Two angular contact bearings sit in a 32 mm bore at the motor end of a ball screw stage. Your part clamps their outer rings against the shoulder behind them.

Measure from the bracket's face, outward positive, on the screw's axis. The outer ring's face lies at −3 mm, and may lie 0.6 mm deeper with a narrow pair. The ring may be touched outside a diameter of 27 mm only. A shaft and spacer of 19.5 mm turn through the part at 3,000 rpm, and chips must not follow them in. The bracket has four M4 threads on a 31 mm square, 12 mm deep.

The ball nut comes within 14 mm of the face. The table runs over the part, with its underside 24 mm above the axis. A 25 mm rubber bumper lands beside the part, centred 39 mm to the side and 8 mm up, and bulges when crushed. Axial load is 720 N, and 2.2 kN in hard braking. The stage works indoors, and we build 200 a year.

The part must press on the rings and never on the bracket. Its spigot is 3.8 mm long against a 3 mm recess, so the flange stands 0.8 mm off the face. With the narrowest pair and a spigot 0.05 mm short, 0.15 mm is still left. The four screws are tightened only lightly, to 1.5 N m, and take thread locker.

I turn it from C45 and mill the flats. The spigot is 0.03 mm under the bore and hollowed to 27 mm, so it bears on the outer ring alone. The flange's bore is 20 mm, which leaves 0.25 mm round the spacer as a gap seal without rubbing.

The flange is 5 mm thick. With M4 heads on it the stack ends 9.8 mm from the face, clear of the nut. A full 54 mm disc would strike the table by 3 mm and pass the bumper with only 0.3 mm to spare, so I cut it to 42 mm across flats, on all four sides. That leaves 3 mm under the table and 5.5 mm beside the bumper, room for the rubber to bulge.

The model, in build123d:

```python
"""Bearing cover. z = 0 is the flange's underside, 0.8 mm outward of the bracket's face; +z points outward, the spigot to -z."""

from build123d import *

CLEAR = {2: 2.2, 2.5: 2.9, 3: 3.4, 4: 4.5, 5: 5.5, 6: 6.6, 8: 9}
LEAD_IN = 0.5  # chamfer at the flange's bore and the spigot's end
FIXED_D = 32
FIXED_START = 3
FIXED_LIP_D = 27
GAP_SEAL_D = 20  # closes round shaft and spacer, and keeps chips from the bearings
COVER_D = 54
COVER_W = 42
COVER_T = 5
COVER_PLAY = 0.03
COVER_PITCH = 31
COVER_GAP = 0.8  # under its flange; 0.15 is left with a bearing pair 0.5 narrow, a seat 0.1 deep and a spigot 0.05 short
COVER_SPOTS = [(i * COVER_PITCH / 2, j * COVER_PITCH / 2) for i in (-1, 1) for j in (-1, 1)]
HIGH = (Align.CENTER, Align.CENTER, Align.MAX)
UP = (0, 0, 0)
DOWN = (180, 0, 0)


def holes(points, way, d, depth, mouth=0):
    with Locations(*[Location(p, way) for p in points]):
        Cylinder(d / 2, depth, align=HIGH, mode=Mode.SUBTRACT)
        if mouth:
            Cone(d / 2, d / 2 + mouth, mouth, align=HIGH, mode=Mode.SUBTRACT)


COVER_SPIGOT_L = FIXED_START + COVER_GAP

with BuildPart() as cover:
    with BuildSketch():
        Circle(COVER_D / 2)
        Rectangle(COVER_W, COVER_W, mode=Mode.INTERSECT)
    extrude(amount=COVER_T)
    Cylinder((FIXED_D - COVER_PLAY) / 2, COVER_SPIGOT_L, align=HIGH)
    chamfer(cover.edges().group_by(Axis.Z)[0], LEAD_IN)
    holes([(0, 0, -COVER_SPIGOT_L)], DOWN, FIXED_LIP_D, COVER_SPIGOT_L)
    holes([(0, 0, COVER_T)], UP, GAP_SEAL_D, COVER_T, LEAD_IN)
    holes([(x, y, COVER_T) for x, y in COVER_SPOTS], UP, CLEAR[4], COVER_T)

result = cover.part
```
